Motion sensors look out through the round head of a disinfection tower to spot people, one in each quarter. Each needs a surround that fills its window in the head's wall and leaves the view free.

Datum: the centre of the sensor's dome, with z level and outward, y up. The dome is 20.7 mm across. The sensor's axis points outward and 30 degrees down, and it sees 51 degrees to each side of that axis and 46 up and down. Its circuit board lies square to this axis, 10 mm behind the datum, and the surround presses it against a bracket. Two 2.2 mm tapping screws, 29 mm apart and level, come from behind through the bracket and reach 5.9 mm past the board's face.

The window is level, 37.4 mm in diameter at its narrowest, and its outer edge is near z = 0. The surround may stand out by 5 mm. It carries only its own weight. We build 2,000 a year.

The window is level but the sensor looks down, so the part has two axes 30 degrees apart. I part blanks from black acetal rod of 36 mm and mill them from both sides in jaws that hold this angle. Moulding would need a slanted core for a small part, and acetal takes tapping screws well.

The 36 mm outside leaves 0.7 mm round it in the window, and the front stands 2 mm beyond the dome's centre, with a 1 mm chamfer. The back is cut square to the sensor's axis, 10 mm behind the centre, so it lies flat on the board. That makes the pod 24 mm deep at the bottom and only 3 at the top.

A 21 mm bore along the sensor's axis clears the dome. From the dome's centre it opens at 45 degrees to a side, which cuts about 5 mm off the lower lip and frees the view of the floor. Two 1.7 mm pilot holes, 7.5 mm deep, take the screws.

The model, in build123d:

```python
"""Sensor pod. About the dome's centre. The back is square to the sensor's axis, the bore runs along it, and a countersink frees its view of the floor."""

from build123d import *

UP = (Align.CENTER, Align.CENTER, Align.MIN)
DOWN = (Align.CENTER, Align.CENTER, Align.MAX)
POD_D = 36
POD_FRONT = 160
POD_BORE = 21
POD_EDGE = 1
SENSOR_TILT = 30
DOME_R = 158
DOME_H = 10
POD_L = 24
POD_SCREWS = 29
POD_PILOT = 1.7
POD_PILOT_L = 7.5

sight = Plane.XY.rotated((SENSOR_TILT, 0, 0))
with BuildPart() as pod:
    with Locations((0, 0, POD_FRONT - DOME_R)):
        Cylinder(POD_D / 2, POD_L, align=DOWN)
    chamfer(pod.edges().sort_by(Axis.Z)[-1], POD_EDGE)
    split(bisect_by=sight.offset(-DOME_H))
    with Locations(sight):
        Hole(POD_BORE / 2)
        Cone(POD_BORE / 2, POD_BORE, POD_BORE / 2, align=UP, mode=Mode.SUBTRACT)
    with Locations(sight.offset(-DOME_H)), GridLocations(POD_SCREWS, 0, 2, 1):
        Cylinder(POD_PILOT / 2, POD_PILOT_L, align=UP, mode=Mode.SUBTRACT)

result = pod.part
```
